- Grips the round arms of a multirotor: carbon tube, 25 mm outside, 1 mm wall.
- At the hub, two grips per arm, 46 mm apart, stand between two flat plates. Measured from the tube's axis, the plates' inner faces are 15.5 mm above and below.
- At the motor end the same part is used in pairs 36 mm apart, under one plate 15.5 mm above the axis. There is no plate below: the bolts' flanged heads, 6.9 mm across, bear on the grips themselves.
- All plates have 3.2 mm holes for M3 bolts, 17 mm to each side of the axis.
- A rotor lifts with 22 N, 409 mm beyond the outer hub grip. That grip takes 218 N and the inner one 196 N.
- The tube slides in endwise from outside and must come out again for repair.
- Outdoor use, dry. 960 a year.

At 960 a year one mould is worthwhile, and glass-filled nylon is light and will not cut into the carbon. The part is a collar with a 25 mm bore and a 1 mm slit through one side, so the bolt there closes it on the tube.

Material stays where the force runs: a 2.8 mm band round the tube, a 3.2 mm web across, and two 7.6 mm posts that hold the plates 31 mm apart. At 0.25 N m an M3 bolt pulls about 420 N. The post's smallest end has 29 mm², so under a plate it sees under 15 MPa. At the motor end the flanged bolt head covers 27.2 mm² of it, which makes 15.4 MPa, still little for this nylon; a plain 5.5 mm head would double that.

The mould opens along the bolts, with a sliding core for the bore. The upright faces are drafted 1° from the middle, and the bolt holes widen from 3.2 to 3.6 mm towards both ends. A 0.8 mm funnel on one face guides the tube in.

The model, in CadQuery:

```python
"""Root clamp. Moulded slit collar about the boom's axis (x): a band, a web and two bolt posts, drafted from the middle."""

import cadquery as cq

BOOM_D = 25
CLAMP_H = 15.5  # from the boom's axis
CLAMP_SLIT, CLAMP_LEAD_IN, CLAMP_FILLET = 1, 0.8, 1
CLAMP_BOLTS, CLAMP_POST_D, CLAMP_HOLE_D, CLAMP_HOLE_MOUTH = 34, 7.6, 3.2, 3.6
CLAMP_W, CLAMP_BAND, CLAMP_WEB, CLAMP_DRAFT = 7, 2.8, 3.2, 1


def clamp_lead_in():
    """The funnel on a boom clamp's +x face."""
    funnel = cq.Solid.makeCone(
        BOOM_D / 2,
        BOOM_D / 2 + CLAMP_LEAD_IN,
        CLAMP_LEAD_IN,
        pnt=cq.Vector(CLAMP_W / 2 - CLAMP_LEAD_IN, 0, 0),
        dir=cq.Vector(1, 0, 0),
    )
    return cq.Workplane(obj=funnel)


band = (
    cq.Workplane("XY")
    .rect(CLAMP_W, CLAMP_BOLTS)
    .extrude(CLAMP_H, both=True, taper=CLAMP_DRAFT)
    .intersect(cq.Workplane("YZ").circle(BOOM_D / 2 + CLAMP_BAND).extrude(CLAMP_W, both=True))
)

inner = CLAMP_BOLTS / 2 - 1
posts = (
    cq.Sketch()
    .rect(CLAMP_WEB, CLAMP_BOLTS)
    .push([(0, -CLAMP_BOLTS / 2), (0, CLAMP_BOLTS / 2)])
    .circle(CLAMP_POST_D / 2)
    .reset()
    .clean()
    .vertices(cq.selectors.BoxSelector((-CLAMP_W, -inner, -1), (CLAMP_W, inner, 1)))
    .fillet(CLAMP_FILLET)
    .reset()
)

hole = (
    cq.Workplane("XZ")
    .polyline(
        [
            (0, -CLAMP_H),
            (CLAMP_HOLE_MOUTH / 2, -CLAMP_H),
            (CLAMP_HOLE_D / 2, 0),
            (CLAMP_HOLE_MOUTH / 2, CLAMP_H),
            (0, CLAMP_H),
        ]
    )
    .close()
    .revolve(360, (0, 0, 0), (0, 1, 0))
)

clamp = (
    band.union(cq.Workplane("XY").placeSketch(posts).extrude(CLAMP_H, both=True, taper=CLAMP_DRAFT))
    .cut(hole.translate((0, CLAMP_BOLTS / 2, 0)))
    .cut(hole.translate((0, -CLAMP_BOLTS / 2, 0)))
    .cut(cq.Workplane("YZ").circle(BOOM_D / 2).extrude(CLAMP_W, both=True))
    .cut(clamp_lead_in())
    .cut(cq.Workplane("XY").box(2 * CLAMP_W, CLAMP_BOLTS, CLAMP_SLIT, centered=(True, False, True)))
)

result = clamp
```
